Design the cover that closes the battery bay in a toy's back. A parent opens it by hand, many times over the toy's life, and it must hold two 90 g D cells in place when the toy is knocked about.

Datum: centre of the 70 mm square opening, on the back's outer face; x across, z up, heights outward.

- Cells: upright, 34.2 across, axes at x ±17.15 and 6.7 below the face.
- Two slots, x −39.05 to −36.7, each 6 long, at z −25.5 and +25, through a 1.5 wall.
- Fixed catch at z −4: a nose 7 wide reaches in to x 38.75, its underside 1.6 above the face. Its post starts at x 39.8.

Stay within 20 mm of the face. Indoor use; 60,000 a year.

The edge with the tongue has to flex at every change of cells without cracking, so I choose polypropylene, injection moulded with 1.3 mm walls.

The cells stand 10.4 mm out of the face. Two round vaults of 18.4 mm radius cover them and rise 14.4. Two saddles in each vault come within 0.2 mm of the largest cell and keep it on the bay's floor.

On one side two cranked tabs hook under the wall and bear on their slots, so the cover can't slide away from the catch. On the other a tongue reaches 0.75 mm under the nose. Beside it stands an upright tab, 12 wide and 8 high. A thumb presses it inward to free the tongue, then lifts the cover by the bead at its top. A rib ties the tab to the vault, so the push moves the edge and doesn't just bend the tab.

The part in CadQuery (millimetres):

```python
"""Battery cover.

y points out of the back. The datum, the opening's centre on the back's outer face, lies at (0, 38, 59.5).
"""

from math import radians, tan
import cadquery as cq

BOTH = (1, -1)
DRAFT, PIN_DRAFT = 1.0, 0.6
TORSO_H = 120
SHELL_D = 38
WALL = 1.5
BAY_Z = 59.5
BAY_FLOOR = 14
TAB_ZS, TAB_W, TAB_SLOT_X, CATCH_X, CATCH_Z, CATCH_W = (34, 84.5), 5, (-39.05, -36.7), 39.2, 55.5, 10
CELL_D = 34
CELL_X = 17.15
CARD_T = 0.3
CELL_Y = BAY_FLOOR + CARD_T + CELL_D / 2
VAULT_R, VAULT_Y, COVER_WALL, COVER_W, COVER_H = 18.4, 34, 1.3, 74, 74


def slope(angle):
    return tan(radians(angle))


def pad(start, end, x, z, draft=DRAFT):
    """A rib or pocket along y, which spans x and z at start and narrows toward end."""
    w, h, d = x[1] - x[0], z[1] - z[0], abs(end - start) * slope(draft)
    return (
        cq.Workplane("XZ", origin=(sum(x) / 2, start, sum(z) / 2))
        .rect(w, h)
        .workplane(offset=start - end)
        .rect(w - 2 * d, h - 2 * d)
        .loft(ruled=True)
    )


def about(middle, width):
    return middle - width / 2, middle + width / 2


def vaults(wall=0.0):
    vault = cq.Workplane("XY").center(CELL_X, VAULT_Y).circle(VAULT_R - wall).extrude(TORSO_H)
    ends = pad(SHELL_D - bool(wall), SHELL_D + 20, (-50, 50), about(BAY_Z, COVER_H - 1.6 - 2 * wall), 4)
    return vault.union(vault.mirror("YZ")).intersect(ends)


low, top = SHELL_D + 0.05, SHELL_D + 0.05 + COVER_WALL
outside = cq.Workplane("XY", origin=(0, low, 0)).box(100, 60 - low, TORSO_H, centered=(True, False, False))
plate = (
    cq.Workplane("XZ", origin=(0, low, BAY_Z))
    .rect(COVER_W, COVER_H)
    .extrude(-COVER_WALL)
    .edges("|Y")
    .fillet(1.5)
)
tongue = (
    cq.Workplane("XZ", origin=(COVER_W / 2, low, CATCH_Z))
    .rect(2 * (CATCH_X + 0.3) - COVER_W, CATCH_W - 3.6)  # tongue, 0.75 under the catch
    .extrude(-COVER_WALL)
)
cover = vaults().intersect(outside).union(plate).union(tongue)

# A thumb presses this upright tab in to free the tongue, and lifts the cover by its bead; a rib ties it to the vault
edge = COVER_W / 2
thumb_tab = (
    cq.Workplane("XY", origin=(0, 0, CATCH_Z))
    .polyline([
        (edge, top),
        (edge - 0.15, top + 6.6),
        (edge + 0.05, top + 7),
        (edge + 0.05, top + 7.6),
        (edge - 0.3, top + 8),
        (edge - 1.1, top + 8),
        (edge - 1.25, top),
    ])
    .close()
    .extrude(6, both=True)
)
rib = pad(low, top + 7, (CELL_X + VAULT_R / 2, edge - 0.6), about(CATCH_Z, 1.3), PIN_DRAFT)
cover = cover.union(thumb_tab).union(rib).cut(vaults(COVER_WALL))

# Two saddles in each vault, each crossed by a short rib, keep the cell on the bay's floor
room = vaults(0.6)
for s in BOTH:
    cell = cq.Workplane("XY").center(s * CELL_X, CELL_Y).circle(CELL_D / 2 + 0.3).extrude(TORSO_H)
    for z in about(BAY_Z, 32):
        for width, length in ((22, 1.2), (1.2, 9)):
            saddle = pad(VAULT_Y + VAULT_R, CELL_Y + 12, about(s * CELL_X, width), about(z, length))
            cover = cover.union(saddle.intersect(room).cut(cell))

# Cranked tabs hook under the back's wall, and bear on their slots so that the tongue can't slide out
x0, x1, under = TAB_SLOT_X[0] + 0.15, TAB_SLOT_X[0] + 1.3, SHELL_D - WALL - 0.15
for z in TAB_ZS:
    tab = (
        cq.Workplane("XY", origin=(0, 0, z))
        .polyline([
            (x0 + 0.1, top),
            (x0, under),
            (x0 - 1, under),
            (x0 - 1, under - 1.1),
            (x1 - 0.7, under - 1.1),
            (x1 - 0.1, under - 0.5),
            (x1, low),
            (1 - COVER_W / 2, low),
            (1 - COVER_W / 2, top),
        ])
        .close()
        .extrude(TAB_W / 2, both=True)
    )
    cover = cover.union(tab)

result = cover
```
